Under the robot's rear column a toothed belt drives the lift. It needs a cover from below, against stones, mud and fingers.

Take x from the column's middle, y forward from the rear wall and z from the ground. The plate above has its underside at z 204. The pulleys hang down to z 171, at y 45 and y −80, radius 18. Four posts with M4 threads end at z 169, at x ±78, y −75 and 15.

Room: the column's shell has its inner faces at x ±101.5 and y −118.5, with slanted corners from (69, −118.5) to (101.5, −85), and its lower edge at z 165. The belly's rear wall is at y 68.

Spray liquid drips in from above and has to run out. The cover must come off from below for a new belt. One per robot, 60 a year.

This is a tray that follows the column's outline: 1.5 mm DC01, laser cut, bent on two sides, tumbled and powder coated. The load is no more than a hand or a thrown stone, so thin sheet with folded sides is stiff enough.

It rests on the four posts, its inner face at z 169, 2 mm under the pulleys. Its underside at z 167.5 stays inside the shell's lower edge.

The plate is 201 mm wide and leaves 1 mm to the shell, at the rear and at the belly's wall, too little for a finger. The two long sides are bent up 35.5 mm and end 1 mm under the plate above. They close the stretch ahead of the rear wall. The rear needs no fold, because the shell stands there.

Four 4.5 mm holes take the M4 screws from below. Two 8 mm holes at x ±60 drain it, well to the side of the belt.

The part in FreeCAD (millimetres):

```python
"""Belt guard. x and y are as in the brief; z = 0 is the tray's inner face, 169 above the ground."""

import math
import FreeCAD as App
import Part
from FreeCAD import Vector

SIDES = (-1, 1)  # left, right
CLEAR = {3: 3.4, 4: 4.5, 5: 5.5, 6: 6.6, 8: 9, 10: 11}  # ISO 273 clearance holes
SKIN = 1.5
BELLY_FROM = 68
COLUMN_HALF = 103
COLUMN_FACE = 70
COLUMN_REAR = -120
COLUMN_BEVEL = 34
STANDOFF_L = 35
STANDOFFS = [(s * 78, y) for s in SIDES for y in (-75, 15)]


def holes(d, places, depth=8):
    """Holes along the z axes of these places, through what lies within depth of them."""
    return [Part.makeCylinder(d / 2, 2 * depth, Vector(x, y, -depth)) for x, y in places]


def mirrored(half):
    """An outline that is symmetric in x, from its right half."""
    return [*half, *[(-p[0], *p[1:]) for p in reversed(half)]]


def flange(side, x, start, end, top, t):
    """A wall along y with its outer face at x, and its bend with an inside radius of t."""
    bend_x, bend_z = x - 2 * t, t
    diagonal = math.sqrt(0.5)

    def point(px, pz):
        return Vector(side * px, start, pz)

    outer = Part.Arc(point(bend_x, -t),
                     point(bend_x + 2 * t * diagonal, bend_z - 2 * t * diagonal),
                     point(x, bend_z)).toShape()
    wall = Part.makePolygon([point(x, bend_z), point(x, top), point(x - t, top), point(x - t, bend_z)])
    inner = Part.Arc(point(x - t, bend_z),
                     point(bend_x + t * diagonal, bend_z - t * diagonal),
                     point(bend_x, 0)).toShape()
    close = Part.LineSegment(point(bend_x, 0), point(bend_x, -t)).toShape()
    profile = Part.Wire([outer, *wall.Edges, inner, close])
    return Part.Face(profile).extrude(Vector(0, end - start, 0))


margin = SKIN + 1
corner = margin * math.tan(math.pi / 8)
half = COLUMN_HALF - margin
rear = (COLUMN_FACE - corner, COLUMN_REAR + margin)
bevel = (half, COLUMN_REAR + COLUMN_BEVEL + corner)
front = BELLY_FROM - 1

# the tray's flat ends where the bends begin
flat = half - 2 * SKIN
flat_y = bevel[1] - 2 * SKIN * (bevel[1] - rear[1]) / (bevel[0] - rear[0])
corners = [Vector(*p, -SKIN) for p in mirrored([rear, (flat, flat_y), (flat, front)])]
tray = Part.Face(Part.makePolygon(corners + corners[:1])).extrude(Vector(0, 0, SKIN))

flanges = [flange(s, half, bevel[1] + 4, front, STANDOFF_L - 1, SKIN) for s in SIDES]
guard = tray.multiFuse(flanges).removeSplitter()
guard = guard.cut(holes(CLEAR[4], STANDOFFS, 2))
guard = guard.cut(holes(8, [(s * 60, 0) for s in SIDES], 2))  # drains

result = guard
Part.show(result)
```
